A robot's camera arm needs the member between its pivot and its head case. Distances run along the arm from the pivot's axis.

- Near end: welded to a steel boss, a cylinder 42 across and 47 long on the pivot's axis, which lies square to the arm.
- Far end: welded into the steel head case. The case's wall and its stiffener fill 462 to 466.5; their hole is cut to suit, and the case is 55 high.
- Bending moment at the boss: 40 N m, 55 at peak. The load lies about 95 mm to one side, which adds about 6 N m of twist, 8 at peak.
- The camera, at 637, should sink less than 2 mm under load.
- Cables and nitrogen pass inside, gas-tight.
- Mine air, knocks; aluminium barred.
- 20 a year.

Twist, bending and an inner passage all point to a round tube. I choose a stock size, 30 x 2, in S355, which welds to both neighbours.

Its section modulus is 1,155 mm³, so 55 N m gives 48 MPa. Stiffness is the closer limit. If the full 40 N m acted along the whole tube, the camera would sink 1.9 mm; in fact the moment falls off toward the head, so it sinks 1.3 mm, and the twist adds 0.1 mm. The 26 mm bore passes the cables easily, and the tube weighs 0.63 kg.

One end is coped to the boss's 42 mm cylinder, so the weld runs all round without gaps to fill, which also makes it gas-tight. The cope is cut half from each side. The other end is sawn square at 470. It stands 3.5 mm past the stiffener, inside the case, which leaves an edge to weld against. Both ends are deburred inside, so that they don't cut the cables, and the arm is painted outside after welding, as bare S355 rusts in mine air.

The model, in CadQuery:

```python
"""Arm tube. z = 0 lies 14 mm from the pivot's axis, and z runs toward the head case; the pivot's axis lies along x."""

import cadquery as cq

ARM_BOSS_D = 42
TUBE_D = 30
TUBE_WALL = 2
TUBE_FROM = 14
TUBE_TO = 470

boss = cq.Workplane("YZ").center(0, -TUBE_FROM).circle(ARM_BOSS_D / 2).extrude(TUBE_D, both=True)

tube = (
    cq.Workplane("XY")
    .circle(TUBE_D / 2)
    .circle(TUBE_D / 2 - TUBE_WALL)
    .extrude(TUBE_TO - TUBE_FROM)
    .cut(boss)
)

result = tube
```
